The left forearm support of a child's walking frame needs a level beam between its clamp and its hand grip. Take the grip's axis as datum and measure backwards. The grip is built on an aluminium tube of 25 mm diameter that leans 3.5° outward, to the left, and the beam is fixed to its back. The clamp has a 25.4 mm bore from 284 mm to 322 mm, crossed by an upright 6 mm bolt at 306 mm. A forearm rest sits on two brackets, each with an upright M5 screw, 76 mm apart and centred at 225 mm. For shorter forearms it must refit 38 or 76 mm nearer the grip. The rest carries 250 N down and 100 N sideways. Yearly quantity: 400.

Drawn tube, 25 × 2 mm in 6061-T6, fits the clamp's bore as it comes and can be welded to the grip tube. It only needs sawing, coping and drilling.

Five 5.5 mm holes at 38 mm pitch, from 111 to 263 mm, give the forearm rest all three positions. The worst is the foremost, centred at 149 mm. At the last hole before the clamp, bending is 250 N × 114 mm = 28.5 N m. The hole cuts the section to about 537 mm³, so the stress is 53 MPa.

The front end is coped to the grip tube at the 3.5° lean, so the weld gap stays even. The cope's tips stop 6 mm short of the grip's axis, which leaves them about 1.5 mm thick instead of running out to a feather edge. The rear end reaches the bottom of the clamp's bore, with a 6.2 mm hole for its bolt.

The part in CadQuery (millimetres):

```python
"""Left arm tube."""

import cadquery as cq

CLEAR = {5: 5.5, 6: 6.6, 8: 9}  # clearance holes, ISO 273 medium
TUBE_D = 25
TUBE_WALL = 2
COPE_LAND = 6  # a coped end stops this far short of the other tube's axis
ARM_Y = 425
ARM_TUBE_START, ARM_BOLT = 18, 34  # the tube's rear end and the clamp's bolt, measured forward from ARM_Y
GRIP_Y = 85
GRIP_SPLAY = 3.5
TROUGH_Y = 310
TRAY_PITCH = 38
TRAY_SHIFTS = 2

ARM_TUBE_END = ARM_Y - ARM_TUBE_START - GRIP_Y
ARM_TUBE_HOLES = [(ARM_Y - ARM_BOLT - GRIP_Y, 6.2), *((TROUGH_Y + k * TRAY_PITCH - GRIP_Y, CLEAR[5]) for k in range(-1 - TRAY_SHIFTS, 2))]
side = 1

tube = (
    cq.Workplane("ZX", origin=(0, COPE_LAND, 0))
    .circle(TUBE_D / 2)
    .circle(TUBE_D / 2 - TUBE_WALL)
    .extrude(ARM_TUBE_END - COPE_LAND)
)

# coped to the grip tube
grip = (
    cq.Workplane("XY")
    .transformed(rotate=(0, side * GRIP_SPLAY, 0))
    .circle(TUBE_D / 2)
    .extrude(2 * TUBE_D, both=True)
)
tube = tube.cut(grip)

for y, d in ARM_TUBE_HOLES:
    tube = tube.cut(cq.Workplane("XY", origin=(0, y, 0)).circle(d / 2).extrude(TUBE_D, both=True))

result = tube
```
